Under the valves and hose unions of a water-fed machine hangs a drip tray, with a leak sensor in it. The tray is a folded trough, open at both ends; this piece closes one end.

What it meets, with heights measured down from the top face of the trough's lips:
- trough of stainless 304 sheet, 1.5 thick: 225 wide outside, underside at 30, outside bend radius 3 at the bottom
- its lips turn outward at the top and are screwed up against two frame tubes, which stand 225 apart; nothing may rise above the lips there

It must hold standing water without a gasket, and resist deionised water with some slurry. Load: the water only. Quantity: 120 a year.

Only a few centimetres of water press on it, so a flat plate will do: 304 sheet, 1.5 thick like the trough, which lets the two weld evenly. It is laser-cut and needs no bends.

The plate is butted against the trough's end rather than set inside it. The weld then runs round the outside edge, where it is easy to reach.

The outline follows the trough: 225 wide, with corners of 3 that match the bottom bends. It reaches from the underside at 30 up to 1.5 below the lips' top face, so it is 28.5 high. That keeps plate and weld below the face that is drawn up against the tubes. It also sets the brim: the tray holds water about 26 deep before it runs over the ends.

CAD program (build123d, mm):

```python
"""Tray end."""

from build123d import *

DEPTH = 1700
SHEET = 1.5  # covers; every inside bend radius is one thickness
PANEL_DEPTH = 15
TUBE = 40
REAR_Y = DEPTH - PANEL_DEPTH - TUBE / 2
PLATE_Y = 1400
TRAY_DEPTH = 30


def pair(span):
    return (-span / 2, span / 2)


TRAY_W = REAR_Y - PLATE_Y - TUBE


def outline(*points):
    """A face through the points; a third number rounds that corner."""
    face = Face(Wire.make_polygon([p[:2] for p in points]))
    for x, y, radius in (p for p in points if len(p) > 2):
        face = face.fillet_2d(radius, [face.vertices().sort_by_distance((x, y, 0))[0]])
    return face


def prism(face, start, end, plane=Plane.XY, mode=Mode.ADD):
    """Sketches a face on a plane, and extrudes it from start to end along the plane's normal."""
    with BuildPart() as feature:
        with BuildSketch(plane.offset(start)):
            add(face)
        extrude(amount=end - start, dir=plane.z_dir)
    add(feature.part, mode=mode)


def oblong(u0, u1, v0, v1, radius=0):
    return outline(*[(u, v, radius) if radius else (u, v) for u, v in ((u0, v0), (u1, v0), (u1, v1), (u0, v1))])


with BuildPart() as end:
    prism(oblong(*pair(TRAY_W), -TRAY_DEPTH, -SHEET, 2 * SHEET), *pair(SHEET), Plane.YZ)

result = end.part
```
